A patient of 90 kg hangs in a belt from two posts on a steel back plate, one post on each side, and each wing of that plate needs stiffening against bending and twist. The wing is 80 mm high and 4 mm thick; from the side face of the central 45 mm square steel sleeve, its flat rear face runs 187.5 mm outward, the last 3 mm being kept for an end cap, and the belt's 450 N acts 193 mm outward and 54 mm ahead of that rear face. A 130 × 26 mm slot along the wing's centreline, its middle 82.5 mm outward from the same side face, lets the brace be welded from the front too. The sleeve stands 45 mm deep behind the plate, and fixed carriage plates end 52 mm below the wing's centreline; 200 braces a year, for a welded and coated assembly.

Twist is what a flat plate resists worst. About its own middle the bare 80 × 4 mm wing takes 450 N × 52 mm = 23 Nm, and would turn by about 1.9° over this length. On the tube's axis, 20 mm behind the plate, 450 N × 74 mm gives 33 Nm, yet a closed tube turns by less than 0.1°.

I saw it from 40 × 40 mm S235 tube, 184 mm long, which leaves room for the 3 mm cap. The tube is shallower than the 45 mm sleeve and leaves 20 mm of wing above and below for the welds.

A 1.5 mm wall is enough: bending at the sleeve is 450 N × 193 mm = 87 Nm, or 32 MPa on 2,750 mm³ even without the plate's help. A 4 mm hole at mid-length, in the face that lies on the wing, lets the air out through the wing's slot while both ends are welded shut.

The part in build123d (millimetres):

```python
"""Wing brace. Its z axis runs outward from the sleeve's side face, and its face at x = -20 lies on the wing."""

from build123d import *

VENT_HOLE = 4
TUBE, TUBE_WALL, TUBE_R = 40, 2, 4
THIN_WALL, THIN_R = 1.5, 3  # the brace's wall and outer corner radius
BRACE_L = 184


def facing(point, way):
    """A place whose z axis points that way: out of a hole."""
    return Location(Plane(point, z_dir=way))


def box_tube(length, width=TUBE, height=TUBE, wall=TUBE_WALL, corner=TUBE_R):
    with BuildPart() as tube:
        with BuildSketch():
            RectangleRounded(width, height, corner)
            RectangleRounded(width - 2 * wall, height - 2 * wall, corner - wall, mode=Mode.SUBTRACT)
        extrude(amount=length)
    return tube.part


with BuildPart() as brace:
    add(box_tube(BRACE_L, wall=THIN_WALL, corner=THIN_R))
    with Locations(facing((-TUBE / 2, 0, BRACE_L / 2), (-1, 0, 0))):  # lets the air out during welding
        Hole(VENT_HOLE / 2, THIN_WALL)

result = brace.part
```
